- Drives the ring gear inside a pool robot's track wheel.
- Datum: the track frame's inner face, u = 0, outward positive (mm).
- Ring gear: 60 inner teeth, module 1.5, 20°, profile shift +0.3, from u = 5.3 to 18.5; its axis is 36 away. The pinion must turn five times as fast.
- Plain bush in the frame: u = -6 to 5, bore 14.3 outside, narrowing to 14.05.
- Transfer gear, which brings the torque and runs in a second bush of its own, whose end stands 0.3 inward of the shoulder on the gear's hub: flat face at u = -6.5, hexagon socket 9.2 across flats down to u = -16, and a hole of 3.3 in the socket's floor, which is 2.5 thick, for a tapping screw 2.9 x 9.5.
- Torque 0.8 N m rated, 1.6 N m at the motor's current limit; 173 rpm, both ways.
- Pool water and fine sand; no grease.
- 40,000 a year. The maker can't cut gears.

Five to one on 60 teeth means 12 teeth. At 20° so few would be undercut without a shift of just under 0.3. The ring's shift of 0.3 covers that, and taking the same shift keeps the axes 36 mm apart.

At the current limit the tooth force is 1.6 N m / 9 mm = 178 N. On a face of 12 mm, with a form factor near 0.3, that bends the teeth with about 33 MPa. Acetal carries this for the short time of a jam, runs wet without grease, and can be moulded with its teeth. But the sum holds only for rounded roots: in sharp corners acetal cracks well below its strength. The roots therefore have a radius of 0.4 mm; the ring's teeth stay 0.6 mm off the roots, so they clear it.

Behind the teeth follows a journal of 14 mm, then a hexagon of 9 mm for the transfer gear. That gear is screwed against the journal's shoulder, so the bush is held between gear and teeth with 1 mm to spare, 0.5 mm at each end. Inward, the second bush stops the gear sooner, after 0.3 mm, which leaves the shaft 0.8 mm of end play.

A bore of 8.6 mm from the toothed end keeps the walls near 3 mm, so they shrink evenly. The hexagon stops 0.8 mm short of its socket's floor, which leaves room for the gate's stub.

The part in build123d (millimetres):

```python
"""Ring pinion. Turns the ring gear; its hexagon takes the transfer gear, which is screwed against the journal's shoulder."""

import math
from build123d import *

DRAFT, CORE_DRAFT = 0.75, 0.6
WALL = 2.5


def polar(r, angle, centre=(0, 0)):
    return (centre[0] + r * math.cos(math.radians(angle)), centre[1] + r * math.sin(math.radians(angle)))


def lean(height, draft=DRAFT):
    return height * math.tan(math.radians(draft))


SMALL = (2.9, 9.5, 2.3, 3.3, 6)
PILOT = 2
MODULE, BACKLASH, RING_SHIFT = 1.5, 0.3, 0.3
RING_PINION_TEETH = 12
ROOT_FILLET = 0.4  # acetal cracks from sharp corners
GEAR_FROM, GEAR_TO, TRANSFER_FROM, TRANSFER_TO = 5.5, 17.5, -18.5, -6.5
JOURNAL_D = 14
PINION_HEX = 9
STUB_WELL = (4.4, 0.8)  # room for the stub of a gate: width, depth


def disc(d):
    return Face(Wire.make_circle(d / 2))


def figure(*points):
    face = Face(Wire.make_polygon(points))
    return face if face.normal_at().Z > 0 else -face


def hexagon(flats):
    return figure(*[polar(flats / math.sqrt(3), 60 * k) for k in range(6)])


def drawn(outline, start, end, draft=DRAFT):
    """The outline drawn from height start to end, narrowing by the draft."""
    base = outline.translate((0, 0, start))
    if not draft:
        return Solid.extrude(base, (0, 0, end - start))
    tip = base.outer_wire().offset_2d(-lean(abs(end - start), draft), kind=Kind.INTERSECTION)
    return Solid.make_loft([base.outer_wire(), tip.translate((0, 0, end - start))], ruled=True)


def pad(outline, start, end, at=((0, 0),), on=Plane.XY, draft=DRAFT, mode=Mode.ADD):
    """A drafted extrusion at each place (x, y or x, y, turn) on the plane."""
    solid = drawn(outline, start, end, draft)
    add([solid.moved(on.location * Location((p[0], p[1], 0), p[2] if len(p) > 2 else 0)) for p in at], mode=mode)


def pocket(outline, start, end, at=((0, 0),), on=Plane.XY, draft=DRAFT):
    pad(outline, start, end, at, on, draft, Mode.SUBTRACT)


def pilot(screw, start, end, at=((0, 0),), on=Plane.XY):
    """A cored hole for a thread-forming screw; it has its size halfway down."""
    pocket(disc(screw[PILOT] + lean(abs(end - start), CORE_DRAFT)), start, end, at, on, CORE_DRAFT)


def gear_outline(teeth, shift, thin, tip, root):
    """Involute teeth with rounded roots, one centred on +x; thin is taken off each flank."""
    pitch_r, angle = MODULE * teeth / 2, math.radians(20)
    base_r, involute = pitch_r * math.cos(angle), lambda a: math.tan(a) - a
    half = (math.pi / 4 + shift * math.tan(angle)) * MODULE / pitch_r - thin / pitch_r
    flank = lambda r: math.degrees(half + involute(angle) - involute(math.acos(min(base_r / r, 1))))
    low = max(root, base_r)
    mid, edges = (low + tip) / 2, []
    for a in (360 * k / teeth for k in range(teeth)):
        up, down = ([polar(r, a + way * flank(r)) for r in (low, mid, tip)] for way in (-1, 1))
        feet = [polar(root, a + way * flank(low)) for way in (-1, 1)]
        edges += [Edge.make_line(feet[0], up[0])] if low > root else []
        edges += [Edge.make_three_point_arc(*up), Edge.make_line(up[2], down[2]), Edge.make_three_point_arc(*down[::-1])]
        edges += [Edge.make_line(down[0], feet[1])] if low > root else []
        edges.append(Edge.make_line(feet[1], polar(root, a + 360 / teeth - flank(low))))
    outline = Face(Wire(edges))
    corners = [v for v in outline.vertices() if math.hypot(v.X, v.Y) < low - 0.01]  # where flanks meet the root
    return (outline.fillet_2d(ROOT_FILLET, corners) if corners else outline).outer_wire()


def gear(teeth, shift, start, end, inner=False):
    """Moulded teeth with their draft; inner gives the room inside a ring gear."""
    r, d = MODULE * (teeth / 2 + shift), lean(abs(end - start), CORE_DRAFT)
    thin, tip, root = (-BACKLASH / 4 - d, r + 1.25 * MODULE + d, r - 0.9 * MODULE + d) if inner else (BACKLASH / 4, r + MODULE, r - 1.25 * MODULE)
    return Solid.make_loft([gear_outline(teeth, shift, thin + k, tip - k, root - k).translate((0, 0, z)) for k, z in ((0, start), (d, end))], ruled=True)


PINION_END = TRANSFER_FROM + WALL + STUB_WELL[1]  # short of its socket's floor, which leaves room for the gate's stub

with BuildPart() as p:
    add(gear(RING_PINION_TEETH, RING_SHIFT, GEAR_FROM, GEAR_TO))
    pad(disc(JOURNAL_D), GEAR_FROM, TRANSFER_TO, draft=CORE_DRAFT)
    pad(hexagon(PINION_HEX), TRANSFER_TO, PINION_END, draft=CORE_DRAFT)
    pocket(disc(8.6), GEAR_TO, TRANSFER_TO + 3)
    pilot(SMALL, PINION_END, TRANSFER_TO + 3)

result = p.part
```
